- Joins a gripper to a robot arm's tool face (z = 0) and brings the arm's wires out to a socket.
- Tool face: 70 mm across, with a 31.5 mm recess 4 deep and a 20 mm wire hole. Six M4 threads on a 49 mm circle stand at 15 degrees and every 60 from there. A 4 mm pin at 45 degrees on that circle stands 4 mm out.
- Gripper's rear: a spigot 61.94 mm across and 8 long, with four radial M3 threads 4.3 from its shoulder at 45 degrees and every 90. A 3 mm pin at 0 degrees stands 1.3 out.
- Socket: M8 x 1 panel type with 4 mm of thread, facing sideways.
- Twist up to 25 N m; bending 6 N m.
- Every millimetre of length costs payload.
- 40 a year.

A short cup does all of this: floor on the arm, mouth round the gripper. It is turned from 6061-T6, with 70 mm outside to match the tool face and a 62 mm bore.

The length of 24.5 mm adds up from a 4 mm floor, 12.5 mm of room for screw heads and wires, and 8 mm for the spigot. The M4 screws go in through the open mouth before the gripper does. The 4 mm floor also takes the tool pin flush. A boss 3 mm high centres the cup in the recess without touching its bottom.

The wall is 4 mm, the socket's thread length. Its hole sits at z = 11, so its edge stays 1.5 mm short of the spigot. Four countersunk M3 screws hold the gripper; at 25 N m each takes 25 / (4 x 0.031) = 202 N. A notch in the mouth receives the 3 mm pin.

CAD program (CadQuery, mm):

```python
"""Gripper adapter."""

import cadquery as cq

EDGE = 0.4  # lead-in on spigots, seats and shaft ends
PLAY = 0.05  # on the diameter of plain pilots and bonded seats
DOWEL = 3
DOWEL_PLAY = 0.02
NOTCH_DEPTH, NOTCH_LEN = 2.6, 6.5  # the pin's notch, inside the ring
FACE_DOWEL = 4
RING_SCREW = 4.3  # radial screws, from the shoulder
BARREL_R = 35
TOOL_PCD = 49
TOOL_REGISTER = 31.5
TOOL_REGISTER_LEN = 3
TOOL_BORE = 20
TOOL_SCREW_ANGLE, TOOL_DOWEL_ANGLE = 15, 45
ADAPTER_LEN, ADAPTER_FLOOR, ADAPTER_BORE, TOOL_SOCKET_AT = 24.5, 4, 62, 11
TOOL_SOCKET_D = 8
CLEARANCE = {3: 3.4, 4: 4.5}
SINK = 7.1  # 90 degree countersink: diameter

cup = ADAPTER_BORE / 2
wall = BARREL_R - cup

# z = 0 lies on the tool face.
body = (
    cq.Workplane("XY")
    .circle(BARREL_R)
    .extrude(ADAPTER_LEN)
    .faces("<Z").edges().chamfer(EDGE)
    .faces(">Z").workplane().hole(ADAPTER_BORE, ADAPTER_LEN - ADAPTER_FLOOR)
    .faces(">Z").edges().chamfer(EDGE)
    .faces("<Z").workplane().circle((TOOL_REGISTER - PLAY) / 2).extrude(TOOL_REGISTER_LEN)
    .faces("<Z").workplane().hole(TOOL_BORE)
    .faces("<Z").edges().chamfer(EDGE)
)
# the bore's upper edge, in the cup's floor
body = body.edges("%CIRCLE").edges(cq.selectors.RadiusNthSelector(0)).edges(">Z").chamfer(1)

# The notch for the 3 mm pin in a spigot
notch = (
    cq.Workplane("XY", origin=(cup - 4, 0, ADAPTER_LEN - NOTCH_LEN))
    .box(4 + NOTCH_DEPTH, DOWEL + DOWEL_PLAY, NOTCH_LEN, centered=(False, True, False))
    .edges("|Z and >X").fillet(1.3)
)

tool_screws = (
    cq.Workplane("XY")
    .polarArray(TOOL_PCD / 2, TOOL_SCREW_ANGLE, 360, 6)
    .circle(CLEARANCE[4] / 2)
    .extrude(ADAPTER_FLOOR)
)

# Reamed, so that the pin slips in.
tool_dowel = (
    cq.Workplane("XY")
    .polarArray(TOOL_PCD / 2, TOOL_DOWEL_ANGLE, 360, 1)
    .circle((FACE_DOWEL + DOWEL_PLAY) / 2)
    .extrude(ADAPTER_FLOOR)
)

tool_socket = (
    cq.Workplane("XZ")
    .center(0, TOOL_SOCKET_AT)
    .circle(TOOL_SOCKET_D / 2)
    .extrude(-(BARREL_R + 1))
)

# One countersunk radial screw hole, on +x
screw_r = CLEARANCE[3] / 2
ring_screw = (
    cq.Workplane("XZ", origin=(BARREL_R, 0, ADAPTER_LEN - RING_SCREW))
    .polyline([
        (0.3, 0),
        (0.3, SINK / 2 + 0.3),
        (screw_r - SINK / 2, screw_r),
        (-wall - 0.5, screw_r),
        (-wall - 0.5, 0),
    ])
    .close()
    .revolve(360, (0, 0), (1, 0))
)

result = body.cut(notch).cut(tool_screws).cut(tool_dowel).cut(tool_socket)
for angle in (45, 135, 225, 315):
    result = result.cut(ring_screw.rotate((0, 0, 0), (0, 0, 1), angle))
```
